A small motor in a pipette turns a captive nut. This part runs through the nut and carries a magnet up and down without turning itself; the magnet moves the piston. 10,000 are needed a year.

Heights count from the motor's lower face, with the drive at home. From there it goes 17 mm up and 5 mm down. The nut is M3 x 0.5 and fills heights 1 to 15 mm.

Below the motor runs a plastic slider that can't rotate. It has a hexagonal pocket, 4.6 mm across flats and 2 mm deep, with its floor at -37.8 mm. A bore of at least 3.1 mm leads from there to the slider's end at -45 mm, where the magnet's flat end bears. The magnet is tapped M3, 5 mm deep.

A light beam crosses the axis at 21.5 mm. The part's upper end must uncover it when the drive is 1.5 mm below home. Thrust reaches 12 N, torque 4 N mm.

This is an M3 x 0.5 screw with a hexagon part-way along. The hexagon, 4.5 mm across flats and 2 mm thick, sits in the slider's pocket and takes the torque. The lower end runs through the slider and 4 mm into the magnet, which clamps the slider against the hexagon.

The length follows from the two ends. The beam needs the top at 21.5 + 1.5 = 23 mm, and the magnet's thread puts the bottom at -49 mm: 72 mm in all.

I head it from 2.63 mm stainless wire. A rolled thread needs a blank close to its pitch diameter, which for M3 in class 6g is 2.655 mm at most. Wire of 2.7 mm would be 0.045 mm over that, and the screw could bind in the nut.

The hexagon takes 35 mm³, or 6.5 mm of this wire. That is 2.5 wire diameters, about the most that one blow can upset without buckling, so I allow two. Turned from hexagon bar, about two thirds of the metal would become chips. Both threads are then rolled, and stop 0.5 mm from the hexagon.

Strength is no concern: 12 N on a 4.5 mm² thread core is 2.7 MPa.

The part in OpenSCAD (millimetres):

```openscad
// Lead screw, upright. Its lower end is at z = 0, which is -49 mm from the motor's lower face at home.
// The constants for heights (BUSH_SEAT, HOUSING_TOP and names in _Z) count from the end of the pipette's tip; the motor's lower face is at 215 there.

$fn = 96;

BUSH_SEAT = 141.5;
HOUSING_TOP = 169;
BUSH_STEP = 1.5;
IRON_T = 2;
BLOW_OUT = 5;
IRON_Z = BUSH_SEAT + BUSH_STEP + BLOW_OUT;
MAGNET_Z = IRON_Z + IRON_T;
MAGNET_L = 20;
MAGNET_GRIP = 4;
SLIDER_Z = MAGNET_Z + MAGNET_L;
SPINDLE_D = 3;  // M3
SPINDLE_WIRE = 2.63;  // just under the thread's largest pitch diameter, for rolling
LEAD = 0.5;
SPINDLE_L = 72;
HEX_AF = 4.5;
HEX_T = 2;
SPINDLE_Z = SLIDER_Z - MAGNET_GRIP;
WEB = 1.6;
DISC_Z = HOUSING_TOP + WEB + BLOW_OUT;
HEX_Z = DISC_Z + WEB;

r = SPINDLE_D / 2;
blank = SPINDLE_WIRE / 2;
low = HEX_Z - SPINDLE_Z;

// A round body from [radius, height] corners.
module turned(points) {
    rotate_extrude() polygon(points);
}

module screw() {
    turned([
        [0, 0],
        [r, 0],
        [r, low - LEAD],
        [blank, low - LEAD],
        [blank, low + HEX_T + LEAD],
        [r, low + HEX_T + LEAD],
        [r, SPINDLE_L],
        [0, SPINDLE_L]
    ]);
    translate([0, 0, low])
        cylinder(h = HEX_T, r = HEX_AF / 2 / cos(30), $fn = 6);
}

screw();
```
